A servo motor's encoder sits with its own shaft in the end of the motor shaft. Its body must not turn, yet has to follow the small wobble of that shaft. Design the link between the encoder body and the motor's casing.

- Casing: two posts, 25 mm either side of the shaft axis, with flat faces 7.2 mm across in one plane and M3 threads.
- Encoder: body 36 mm across, its flat front parallel to the post faces and just behind them. It has two M2 threads on a 26 mm circle, at 90° to the line of the posts.
- The encoder's 8 mm shaft passes through the middle.
- Any turning of the body shows up as a position error.
- The wobble repeats with every turn: up to 5,000 rpm, and 15,000 hours at 3,000 rpm.
- The encoder weighs about 65 g and reaches 106 °C.
- One per motor, 20,000 motors a year.

The link must be soft against tilting and stiff against turning, which suits a flat gimbal. It is blanked in one piece from 0.3 mm hard 301 strip. At 3,000 rpm for 15,000 hours it bends 2.7 billion times, so it needs a spring steel and thin material: for a given wobble, the bending stress rises with thickness.

The encoder is screwed to an inner plate. Two curved slots, 2.5 mm wide, part this plate from a thin outer ring, and leave two necks in line with the encoder's screws. The ring joins the posts' ears a quarter turn further on, so the stretches between can bend.

The ring is 1.5 mm wide, so its strip is (1.5 / 0.3)² = 25 times stiffer in its plane than out of it. It runs from 19 to 20.5 mm radius, between the encoder body at 18 and the posts at 21.4, and touches neither as it flexes. The 14 mm bore clears the encoder shaft by 3 mm.

The model, in build123d:

```python
"""Torque arm. A gimbal: its thin ring bends with the run-out, and is stiff against turning."""

from math import cos, radians, sin
from build123d import *

POST_X = 25
ARM_T = 0.3
ARM_BORE = 14
ENCODER_PCD = 26
ARM_PLATE_R, ARM_RING_R, ARM_RING_W, ARM_SLOT = 16.5, 19, 1.5, 156
CUT = Mode.SUBTRACT


def turn(point, angle):
    a = radians(angle)
    return point[0] * cos(a) - point[1] * sin(a), point[0] * sin(a) + point[1] * cos(a)


def circle_of(radius, count, start=0):
    return [turn((radius, 0), start + k * 360 / count) for k in range(count)]


def holes(plane, places, d, depth, taper=0):
    """Holes into the face whose outward normal the plane has."""
    with BuildSketch(plane) as circles:
        with Locations(*places):
            Circle(d / 2)
    extrude(circles.sketch, -depth, taper=taper, mode=CUT)


def back(z):
    return Plane.XY.offset(z)


with BuildPart() as arm:
    with BuildSketch() as blank:
        Circle(ARM_RING_R + ARM_RING_W)
        SlotCenterToCenter(2 * POST_X, 8)
        fillet(blank.vertices().sort_by_distance((0, 0, 0))[:4], 2)
        Circle(ARM_BORE / 2, mode=CUT)
        for side in (0, 180):
            SlotArc(Edge.make_three_point_arc(*[turn(((ARM_PLATE_R + ARM_RING_R) / 2, 0), side + k * ARM_SLOT / 2) for k in (-1, 0, 1)]),
                    ARM_RING_R - ARM_PLATE_R, mode=CUT)
    extrude(amount=ARM_T)
    holes(back(ARM_T), circle_of(POST_X, 2), 3.4, ARM_T)
    holes(back(ARM_T), circle_of(ENCODER_PCD / 2, 2, 90), 2.2, ARM_T)

result = arm.part
```
